Design the top cover of a cart's pedestal, through which a lifting column slides by 400 mm.

Datum: floor level on the column's axis; x runs rearward.
- Column: 104 mm along x by 128 mm across, wandering up to 0.2 mm each way
- In front it rests on a shell whose roof falls 20° to the rear, through z 626 at x 0; the roof's flat part starts at x −97, is 264 mm wide at x 30, and ends at x 123
- Behind that stands a housing with a parallel roof, 9 mm lower, ending at x 243; it must draw off rearward, so it is open under the cover's plan, and its rear wall ends there at z 528
- The lowered head comes down to z 722
- Fingers and dropped objects must not get in beside the column
- V0 flame rating, visible surface, 150 a year

The cover has one critical fit: the gap round the moving column. The opening is 106 × 130 mm, which leaves 1 mm a side, five times the column's wander and too narrow for a finger.

On a 20° slope that opening would look like a slanted cut, so it ends in a level collar at z 672, 50 mm under the lowered head. The collar's top has a radius of 87 mm. That leaves about 4 mm outside the opening's corners, just enough for the 4 mm rounding of its edge. It widens downward by 18°, which also frees it from the mould.

The plan is about 265 mm wide at most and keeps to the flat of the shell's roof, except at the front, where it laps about 3 mm over the rounded edge. The rim is 6 mm deep over the shell and 14 mm over the housing, where it leaves a narrow seam. As the roofs fall to the rear, the seam alone would not let the housing slide out; it can because it is open under the cover and its rear wall ends just below the rim.

Collar, stepped rim and close opening call for moulded ABS V0 with a 3 mm wall, nearly 4 mm in the collar's flank, and 1.5 mm inside corners. It is painted and bonded to the shell.

CAD program (build123d, mm):

```python
"""Pedestal top. Bonded on the shell."""

from math import cos, radians, sin, tan
from build123d import *

HIGH = (Align.CENTER, Align.CENTER, Align.MAX)
WALL, DRAFT = 3, 0.7  # of the moulded covers
COVE = WALL / 2
FAR = 700  # reach of a trimming cut
TOP_SLOPE, TOP_AT, TOP_RIM, TOP_REAR_RIM = 20, (207, 557), 6, 14
TOP_PLAN = ((-101, 0), (-66, 88), (30, 131), (123, 127), (207, 114), (243, 0))
COLLAR_Z, COLLAR_R, COLLAR_TAPER, COLLAR_BLEND = 672, 87, 18, 5
COLUMN_X = 104
COLUMN_Y = 128


def polar(r, angle):
    return r * cos(radians(angle)), r * sin(radians(angle))


def sloped(x, z, rise, drop=0):
    """The plane through (x, z) that rises toward +x by an angle, lowered square to itself by drop."""
    c, s = polar(1, rise)
    return Plane((x, 0, z), x_dir=(c, 0, s), z_dir=(-s, 0, c)).offset(-drop)


def keep_below(*planes):
    for plane in planes:
        split(bisect_by=plane, keep=Keep.BOTTOM)


def keep_above(*planes):
    for plane in planes:
        split(bisect_by=plane, keep=Keep.TOP)


def top_plan(inset):
    nose, cheek, waist, seam, corner, tail = TOP_PLAN
    pulled = [(nose[0] + inset, 0), (cheek[0] + 0.7 * inset, cheek[1] - 0.7 * inset), *((x, y - inset) for x, y in (waist, seam)), (corner[0] - inset / 2, corner[1] - inset)]
    with BuildSketch() as plan:
        with BuildLine():
            Spline(*[(x, -y) for x, y in reversed(pulled[1:])], *pulled)
            ThreePointArc(pulled[-1], (tail[0] - inset, 0), (pulled[-1][0], -pulled[-1][1]))
        make_face()
    return plan.sketch


def collar_cone(inset):
    depth = 140
    with BuildPart() as cone:
        with Locations((0, 0, COLLAR_Z - inset)):
            Cone(COLLAR_R - inset + depth * tan(radians(COLLAR_TAPER)), COLLAR_R - inset, depth, align=HIGH)
        fillet(cone.edges().sort_by(Axis.Z)[-1], 4)
        keep_above(sloped(*TOP_AT, -TOP_SLOPE, 1 + 2 * inset))
    return cone.part


def top_outline(inset):
    with BuildPart() as outline:
        loft([Pos(0, 0, TOP_AT[1] + 40 + z) * top_plan(inset + z * tan(radians(2 * DRAFT))) for z in (-100, 100)])
    return outline.part


def top_body(inset):
    with BuildPart() as body:
        add(top_outline(inset))
        keep_below(sloped(*TOP_AT, -TOP_SLOPE, inset))
        if inset == WALL:
            fillet(body.faces().sort_by(Axis.Z)[-1].edges(), COVE)
        add(collar_cone(inset))
        fillet(body.edges(Select.NEW), COLLAR_BLEND + inset)
    return body.part


def under_rim():
    """All below the top's rim, which is deeper over the rear housing."""
    step = [sloped(*TOP_AT, -TOP_SLOPE, drop).from_local_coords((u, 0)) for u, drop in ((-FAR / 2, TOP_RIM), (-87, TOP_RIM), (-82, TOP_REAR_RIM), (FAR / 4, TOP_REAR_RIM))]
    with BuildPart() as below:
        with BuildSketch(Plane.XZ):
            Polygon((step[0].X, 0), (step[-1].X, 0), *[(p.X, p.Z) for p in reversed(step)], align=None)
        extrude(amount=FAR / 2, both=True)
    return below.part


with BuildPart() as top:
    add(top_body(0))
    add([top_body(WALL), under_rim()], mode=Mode.SUBTRACT)
    with BuildSketch():
        RectangleRounded(COLUMN_X + 2, COLUMN_Y + 2, 3)
    extrude(amount=FAR, mode=Mode.SUBTRACT)

result = top.part
```
